A leg of a cord-braced gallery sculpture stands on the floor on this end piece, and the cords of that corner are tied to it.

- Leg: aluminium tube, 50 mm outside (up to 50.35 at any point), 47 mm bore. Two 3.2 mm holes, opposite each other, lie 7 mm from its end.
- The tube's end stands 14 mm above the piece's floor end, measured along the axis.
- The leg rises at 42° and rocks by up to 9°. Thrust: 300 N.
- Five cords of 2 to 3 mm leave in different directions round the axis. Each is tied by hand at a place of its own, near its direction and clear of the floor. None pulls more than 125 N.
- Leads leave through the tube's end, and a circuit board on its carrier, 28 mm wide and 21 mm high, must pass out the same way.
- Dry, indoors. One a year.

One piece with a ring of holes suits printing in PETG, which needs no tool. It is printed crown down.

Twelve holes of 5.5 mm stand at 30°, so there is always one within 15° of a cord's direction, and its neighbour serves where that one is taken or faces the floor. Each leaves a bar about 4 x 4 mm at the rim. At 125 N, taken as a beam free at its ends, the bar sees 125 × 5.5 / 4 / 10 = 17 MPa, well under PETG's 45 MPa or so.

The middle stays open. The tube's end bears on a ledge of 45 mm bore, which passes the board's 35 mm diagonal. Below the ledge the bore widens to 50 mm at 45°, so it prints without support.

The socket is 50.4 mm wide, for the tube's largest diameter, and 66 mm deep. Two M3 screws in brass inserts put their tips into the tube's holes, so the cap can neither turn nor slip off. The round rim, 58 mm across, meets the floor alike however the leg is turned.

The model, in FreeCAD:

```python
"""Foot cap. A socket for the tube, and an open crown that the cords are tied through."""

import FreeCAD as App
import Part
from FreeCAD import Vector

BIG = 50
PLAY = 0.2  # a side, in printed sockets
EDGE = 0.5  # broken edges and lead-ins
HEAD_ROOM = 6.2
RIM = 4  # width and height of the bar that a cord is tied round
EYE_HOLE, CROWN_DEEP = 5.5, 10
LEDGE = 2.5  # the shoulder that a tube's end bears on
CAP_SCREW_AT, CAP_SEAT = 7, 3.5  # a cap's two screws: from the tube's end, and their heads above its wall
FOOT_CAP = dict(d=58, tube=BIG, floor=14, length=80, eyes=12)
INSERT = dict(d=4, length=3)


def radial(r, angle, z, d, depth):
    """A hole that goes in towards the axis from radius r."""
    hole = Part.makeCylinder(d / 2, depth, Vector(r, 0, z), Vector(-1, 0, 0))
    return hole.rotated(Vector(0, 0, 0), Vector(0, 0, 1), angle)


def outline(points):
    return Part.Face(Part.makePolygon([Vector(x, 0, z) for x, z in points + points[:1]]))


cap = FOOT_CAP

r, seat, ledge = cap["d"] / 2, cap["tube"] / 2 + PLAY, cap["tube"] / 2 - LEDGE
crown, top, floor = r - RIM, cap["length"], cap["floor"]

profile = outline([(crown + EDGE, 0), (r - EDGE, 0), (r, EDGE), (r, top), (seat + EDGE, top), (seat, top - EDGE), (seat, floor), (ledge, floor),
                   (ledge, CROWN_DEEP + crown - ledge), (crown, CROWN_DEEP), (crown, EDGE)])
part = profile.revolve(Vector(0, 0, 0), Vector(0, 0, 1), 360)

eye_holes = [radial(r, 360 * k / cap["eyes"], RIM + EYE_HOLE / 2, EYE_HOLE, RIM + 1) for k in range(cap["eyes"])]
part = part.cut(eye_holes)

screws = [radial(r, angle, floor + CAP_SCREW_AT, INSERT["d"], r - ledge) for angle in (0, 180)]
part = part.cut(screws)

heads = [radial(r, angle, floor + CAP_SCREW_AT, HEAD_ROOM, r - cap["tube"] / 2 - CAP_SEAT) for angle in (0, 180)]
part = part.cut(heads)

result = part
Part.show(result)
```
